- Datum: the top face of a plastic emitter holder, on its axis.
- This part holds a tungsten needle in that holder and connects it to a contact spring.
- Needle: 1 mm in diameter, entering from below; its rear end must stop 0.3 mm below the datum.
- Holder: 3 mm bore, 7.5 mm deep, with air channels on two sides. A groove across the top face, 1.4 mm wide and 1 mm deep, feeds them from the sides. Below the bore the needle passes a 1 mm jet hole.
- Spring: 5.2 mm outside and 3.8 mm inside, standing on the part. It must stay on when the holder is taken out, and presses down with up to 19 N.
- Electrical: ±5.5 kV, 0.11 mA.
- Clean dry air flows round it; no grease, no loose particles.
- Production: 30,000 a year, six a bar.

Three grips in line on one small round part make it a turned part. Brass C260 is ductile enough to crimp, and nickel plating keeps the surface clean in the air stream.

The nose is 2 mm across and 2 mm long, with a 0.475 mm wall that is indented onto the needle. The bore is blind, so the needle bottoms and its tip comes out at the right height. A small chamfer leads it in. The bore is 1.05 mm, measured after plating: at 1 mm, the needle's own size, there would be no clearance, and the needle could jam before it bottoms.

The knurled shank is 3.05 mm in a 3 mm bore, a press fit over 4 mm of length. A shoulder, 5.2 mm across and 0.5 mm thick, stops on the holder's top face and carries the spring's load, so the knurl needn't.

Above it, a 1 mm tail of 3.9 mm is 0.1 mm larger than the spring's inside. The end coil grips it, and the spring leaves with the holder.

The part in OpenSCAD (millimetres):

```openscad
// Needle sleeve. Crimp nose at the origin, then knurled shank, shoulder and the tail that the spring's end coil grips.

$fn = 96;

BOTTOM = 6.5;
LUG_H = 1.8;
SOCKET_H = 6.5;
LUG_Z = BOTTOM + SOCKET_H;
NECK_TOP = LUG_Z + LUG_H;
NEEDLE_D = 1;
NEEDLE_PLAY = 0.05; // on the diameter, after plating
NEEDLE_L = 12;
TIP_Z = 2.5;
SHANK_D = 3.05;
SHANK_L = 7;
NOSE_D = 2;
NOSE_L = 2;
MOUTH = 0.2;
SHOULDER_T = 0.5;
TAIL_D = 3.9;
TAIL_L = 1;
TAIL_LEAD = 0.3;
NEEDLE_GRIP = TIP_Z + NEEDLE_L - (NECK_TOP - SHANK_L);
SPRING_D = 5.2;

bore = (NEEDLE_D + NEEDLE_PLAY) / 2;
nose = NOSE_D / 2;
shank = SHANK_D / 2;
shoulder = SPRING_D / 2;
tail = TAIL_D / 2;
seat = SHANK_L + SHOULDER_T;
end = SHANK_L + SHOULDER_T + TAIL_L;

// A solid of revolution about Z from [radius, z] corners.
module turned(points) {
    rotate_extrude()
        polygon(points);
}

turned([
    [0, NEEDLE_GRIP + 0.3],
    [bore, NEEDLE_GRIP],
    [bore, MOUTH],
    [bore + MOUTH, 0],
    [nose, 0],
    [nose, NOSE_L],
    [shank, NOSE_L + 1],
    [shank, SHANK_L],
    [shoulder, SHANK_L],
    [shoulder, seat],
    [tail, seat],
    [tail, end - TAIL_LEAD],
    [tail - TAIL_LEAD, end],
    [0, end]
]);
```
